This is the front of an operator's control box at face height; 12 a year. It carries the controls and comes off forward for wiring.

The box behind is 228 wide and 276 high outside, open to the front. Each side wall has M4 threads 11 behind the rim, at 95 and 65 below and 65 above the centre.

On the front go:
- a touch panel, centred 46 above the box's centre: flange 142 x 122, body behind it 118 x 98, M3 threads at ±65.5 and ±55.5 from its own centre;
- eight controls below it, for standard 22.3 holes, with collars 29.5 across. One is a stop button with a 34 mm head, to be hit without touching its neighbours.

Dry indoor air, daily wiping. No screws on the face except the panel's own, which enter from behind.

A shallow pan that slips over the box keeps the front clean and puts its screws at the sides. I laser cut it from 2 mm DC01, bend up four flanges, tumble it and paint it.

Outside it is 233 x 281, which leaves 0.5 mm of play round the box. The skirt is 25 deep. Its six 4.5 holes lie 15 behind the face, so the face's inside stands 2 clear of the box's rim, and the screws draw the box's thin walls out against the skirt.

The panel's opening is 120 x 100, 1 mm larger than its body all round, with four 3.4 holes.

The controls stand in two rows of four, 50 apart sideways and 48 in height. The stop head then has 18 mm to the next collar in its row and 16 to the one above. The upper row's collars start 20 below the touch panel's flange.

The part in FreeCAD (millimetres):

```python
"""Operator door, drawn lying on its face: the origin is the middle of the face's outside, level with the box's centre; y is upward in use, and z runs back toward the box."""

import FreeCAD as App
import Part
from FreeCAD import Vector

UP = Vector(0, 0, 1)
RIGHT = Vector(1, 0, 0)
SIDES = (-1, 1)
CLEAR = {3: 3.4, 4: 4.5, 5: 5.5, 6: 6.6, 8: 9, 12: 13.5}
SHEET = 2  # panels, boxes and covers
BOX_SIZE = (228, 276, 146)
BOX_DOOR_D = 25
BOX_DOOR_SCREWS, BOX_DOOR_SCREW_IN, BOX_DOOR_PLAY = (-95, -65, 65), 15, 0.5  # the screws spring the box's free walls out against the door's skirt
BOX_DOOR = [size + 2 * (BOX_DOOR_PLAY + SHEET) for size in BOX_SIZE[:2]]
TOUCH_Y = 46
TOUCH_CUT = (120, 100)
TOUCH_HOLES = [(s * 65.5, k * 55.5) for s in SIDES for k in SIDES]
BUTTON_PITCH, BUTTON_ROWS, BUTTON_HOLE = 50, (-50, -98), 22.3  # IEC 60947-5-1 mounting hole
BUTTONS = [((i - 1.5) * BUTTON_PITCH, y) for y in BUTTON_ROWS for i in range(4)]


def level(points, z):
    return [(x, y, z) for x, y in points]


def shifted(points, by):
    return [tuple(a + b for a, b in zip(p, by)) for p in points]


def span(size, middle=0):
    return middle - size / 2, middle + size / 2


def block(x, y, z):
    return Part.makeBox(abs(x[1] - x[0]), abs(y[1] - y[0]), abs(z[1] - z[0]), Vector(min(x), min(y), min(z)))


def holes(points, way, d, depth):
    """Holes into the face that looks the given way."""
    return [Part.makeCylinder(d / 2, depth, Vector(*p), way * -1) for p in points]


def rounded(w, h, r, depth, at=(0, 0)):
    """A plate on z = 0 with rounded corners."""
    plate = block(span(w, at[0]), span(h, at[1]), (0, depth))
    upright = [e for e in plate.Edges if abs(e.CenterOfMass.z - depth / 2) < 1e-6]
    return plate.makeFillet(r, upright)


def trough(w, length, z, r):
    """A block along y whose two long bottom edges are rounded."""
    body = block(span(w), span(length), z)
    bottom = [e for e in body.Edges if abs(e.CenterOfMass.z - z[0]) < 1e-6 and abs(e.CenterOfMass.x) > w / 4]
    return body.makeFillet(r, bottom)


def bent(w, length, depth, t):
    """A channel of bent sheet along y, open at the top; the inner radius is t."""
    return trough(w, length, (0, depth), 2 * t).cut(trough(w - 2 * t, length + 2, (t, depth + t), t))


def tray(w, h, depth, t=SHEET):
    """A pan with four flanges that rise along z; its corners close to 0.5 and have a relief."""
    parts = [bent(h, w - 6 * t, depth, t).rotated(Vector(0, 0, 0), UP, 90)]
    for s in SIDES:
        parts.append(block((s * w / 2, s * (w / 2 - t)), span(h), (3 * t, depth)))
        parts.append(block(span(w - 2 * t - 1), (s * h / 2, s * (h / 2 - t)), (3 * t, depth)))
    return bent(w, h - 6 * t, depth, t).multiFuse(parts).removeSplitter()


w, h = BOX_DOOR
cuts = [rounded(*TOUCH_CUT, 2, SHEET, at=(0, TOUCH_Y))]
cuts += holes(level(shifted(TOUCH_HOLES, (0, TOUCH_Y)), SHEET), UP, CLEAR[3], SHEET)
cuts += holes(level(BUTTONS, SHEET), UP, BUTTON_HOLE, SHEET)
cuts += holes([(w / 2, y, BOX_DOOR_SCREW_IN) for y in BOX_DOOR_SCREWS], RIGHT, CLEAR[4], w)
door = tray(w, h, BOX_DOOR_D).cut(cuts)

result = door.removeSplitter()
Part.show(result)
```
